This part joins the wrist of a heavy robot to the reducer that rolls it, and carries a hollow 35 mm drive shaft on the same axis. Distances run back from the wrist centre: the reducer's 180 mm disc has its face at 241 mm with sixteen M10 threads on a 132 mm circle, and the wrist casting meets the part at 212 mm, with a 106 mm bore and twenty M10 screws on a 170 mm circle. The shaft's two bearings, 55 mm outside and 10 mm wide, can sit anywhere from 78 to 232 mm, and its bevel gear pushes sideways with 2.4 kN at 43 mm; the joint passes 4 kN m at peak, must keep grease in, and is needed 800 times a year. The disc stands 5 mm out of the reducer's fixed case and has a 106 mm O-ring in its face; the casting has another at the mouth of its bore. To set the joint's zero, a two-pin gauge enters a 6 mm hole in the edge of the fixed plate behind the reducer, at 326 mm, and needs a second one in this part at 225 mm.

The bevel gear overhangs its bearings, so they should be far apart. A 70 mm nose reaches forward inside the wrist casting and holds one at 78 mm; the other sits in the flange at 222 mm. With 144 mm between them, the front bearing sees 2.4 × 184 / 144 = 3.1 kN. Both 55 mm seats are ground in line.

The flange has two rings of screws. Sixteen screws go back into the reducer, and at 4 kN m each has to hold 3.8 kN by friction. Their heads are sunk 14 mm, because the wrist casting closes over that same face. Its own screws enter twenty threads outside them.

A rim 4 mm deep centres the flange on the reducer's disc and stays 1 mm clear of the case; the flat face inside it closes on the disc's O-ring. A 106 mm spigot centres the casting and keeps its O-ring in place, and the flange's front face squeezes the ring. The gauge's pin enters a reamed hole 7 mm deep in the flange's edge. Every main surface is round, so the part is turned from C45, drilled in a jig and painted.

The part in CadQuery (millimetres):

```python
"""Wrist adapter."""

import math
import cadquery as cq


def polar(radius, angle):
    return radius * math.cos(math.radians(angle)), radius * math.sin(math.radians(angle))


STOCK = 4
LEAD_IN = 0.6
PLAY = 0.05
PITCH = {10: 1.5}
CLEAR = {10: 11}  # ISO 273
TAP_RUN_OUT = 2.5  # pitches of drilled hole under a thread
MASTER_GAUGE = 6
LIMITS = {"M6": {55: (-24, -5)}}


def fit(d, band):
    """A journal or seat is drawn in the middle of its band."""
    return round(d + sum(LIMITS[band][d]) / 2000, 2)


QUILL_SEAT = fit(55, "M6")

COLLAR_X = 318  # from the wrist centre to the J4 reducer's seat
J4_OUTPUT_Z = 77
J4_CARRIER_D = 180
NECK_FACE = 212
NECK_BORE = 106
ADAPTER_BACK = COLLAR_X - J4_OUTPUT_Z
ADAPTER = [(QUILL_SEAT, 78), (70, 78), (70, 170), (NECK_BORE - PLAY, 196), (NECK_BORE - PLAY, NECK_FACE), (222, NECK_FACE),
           (230, 218), (230, 233), (222, 235), (222, ADAPTER_BACK + 4),
           (J4_CARRIER_D, ADAPTER_BACK + 4), (J4_CARRIER_D, ADAPTER_BACK), (QUILL_SEAT, ADAPTER_BACK), (QUILL_SEAT, 222),
           (49, 222), (49, 88), (QUILL_SEAT, 88)]
# the square outside corners, which are broken
SQUARE_CORNERS = [(QUILL_SEAT, 78), (70, 78), (222, ADAPTER_BACK + 4), (J4_CARRIER_D, ADAPTER_BACK + 4),
                  (QUILL_SEAT, ADAPTER_BACK), (49, 222), (49, 88)]

adapter = (
    cq.Workplane("XZ")
    .polyline([(d / 2, z) for d, z in ADAPTER])
    .close()
    .revolve(360, (0, 0, 0), (0, 1, 0))
    .edges("%CIRCLE")
    .filter(lambda e: (round(2 * e.radius(), 2), round(e.Center().z, 2)) in SQUARE_CORNERS)
    .chamfer(LEAD_IN)
)

# carrier screws and wrist threads, both from the neck face
neck_face = cq.Workplane(cq.Plane((0, 0, NECK_FACE), (1, 0, 0), (0, 0, -1)))
adapter = (
    adapter.copyWorkplane(neck_face)
    .polarArray(132 / 2, 0, 360, 16)
    .cboreHole(CLEAR[10], 18, 14)
)
adapter = (
    adapter.copyWorkplane(neck_face)
    .polarArray(170 / 2, 9, 360, 20)
    .hole(round(10 - PITCH[10], 1), 20 + TAP_RUN_OUT * PITCH[10])
)
adapter = (
    adapter.copyWorkplane(neck_face)
    .polarArray(170 / 2, 9, 360, 20)
    .hole(10, 20)
)

# gauge hole in the rim, drawn from its floor outwards
gauge_floor = cq.Plane((*polar(230 / 2 - 7, -52.5), 225), (0, 0, 1), (*polar(1, -52.5), 0))
gauge_hole = cq.Workplane(gauge_floor).circle(MASTER_GAUGE / 2).extrude(7 + STOCK)

result = adapter.cut(gauge_hole)
```
